Needed: the driven axle of a small toy, 30,000 a year. Distances are from the middle of the gearmotor's output shaft.

- The output shaft is plastic, 37 mm long, with a 2.05 mm bore right through. The axle must turn with it and keep its place endways. It is fitted at the factory, from the right.
- A plastic wheel is pushed on each end by hand, with up to 90 N. Each has a blind D-shaped socket of 1.92 mm with its flat 0.6 mm from the axis, 4 mm deep with its funnel. The socket floors lie at 36 mm left and right.
- Seen along the axle, the two wheels' flats must stand 115 degrees apart.
- Torque is 12 mN m running and 43 mN m stalled.
- A child leaning on the toy can put 20 N on one wheel, at 36.4 mm.
- Handled often, indoors.

The bore settles the rod at 2.0 mm, and the socket floors settle its length at 72 mm. It is C45 wire, cold headed, hardened and tempered, and nickel plated against handling.

Only one short zone should grip, or the rod would have to be forced through all 37 mm. So a straight knurl 5 mm long, 2.2 mm over its crests, bites 0.15 mm into the bore's diameter at the right end. Beside it a flange, 3.2 mm across and 1 mm thick, stops against the shaft's end. It stops only a push from the right. The left wheel's 90 N pushes the rod the other way, against the knurl's grip alone, so the rod's right end must be backed up while that wheel goes on.

Each end has a flat 4.5 mm long, 0.6 mm from the axis, which covers the socket's 4 mm. The flats carry the torque and stand 115 degrees apart.

The 20 N load acts 17.9 mm outside the shaft and gives 358 / 0.785 = 456 MPa, while soft C45 yields near 400. A soft rod might stay slightly bent, and the bore rules out a thicker one. So once it is headed and knurled and has its flats, the rod is hardened and tempered to about 300 HV, and only then plated. It then yields above 600 MPa, at least 1.3 times what the load gives, and the need is met.

The model, in CadQuery:

```python
"""Front axle, of C45: hardened and tempered to about 300 HV after all forming, then nickel plated."""

import cadquery as cq

LEAD_IN = 0.3
SHAFT_L = 37.0
ROD_D = 2.0
FRONT_ROD_L = 72.0
FLAT_AT, FLAT_L = 0.6, 4.5  # a flat at each end of a rod drives its wheel and sets its phase
KNURL_D = 2.2
KNURL_L = 5.0
FLANGE_D, FLANGE_T = 3.2, 1.0  # stops the front rod on the output shaft's right end
FRONT_PHASES = (-20, 95)


def axle_rod(length, phases):
    """Z points to the toy's left. The phases are the angles of the two flats from X, in degrees, left end first."""
    rod = cq.Workplane("XY").circle(ROD_D / 2).extrude(length / 2, both=True).edges("%CIRCLE").chamfer(LEAD_IN)
    for side, phase in zip((1, -1), phases):
        flat = (
            cq.Workplane("XY", origin=(0, 0, side * length / 2))
            .center(FLAT_AT + ROD_D / 2, 0)
            .rect(ROD_D, ROD_D)
            .extrude(-side * FLAT_L)
            .rotate((0, 0, 0), (0, 0, 1), phase)
        )
        rod = rod.cut(flat)
    return rod


seat = -SHAFT_L / 2
flange = cq.Workplane("XY", origin=(0, 0, seat - FLANGE_T)).circle(FLANGE_D / 2).extrude(FLANGE_T)
# Straight knurl, drawn plain at its crests
knurl = (
    cq.Workplane("XZ")
    .polyline([
        (0, seat),
        (KNURL_D / 2, seat),
        (KNURL_D / 2, seat + KNURL_L),
        (ROD_D / 2, seat + KNURL_L + LEAD_IN),
        (0, seat + KNURL_L + LEAD_IN),
    ])
    .close()
    .revolve(360, (0, 0, 0), (0, 1, 0))
)

result = axle_rod(FRONT_ROD_L, FRONT_PHASES).union(flange).union(knurl)
```
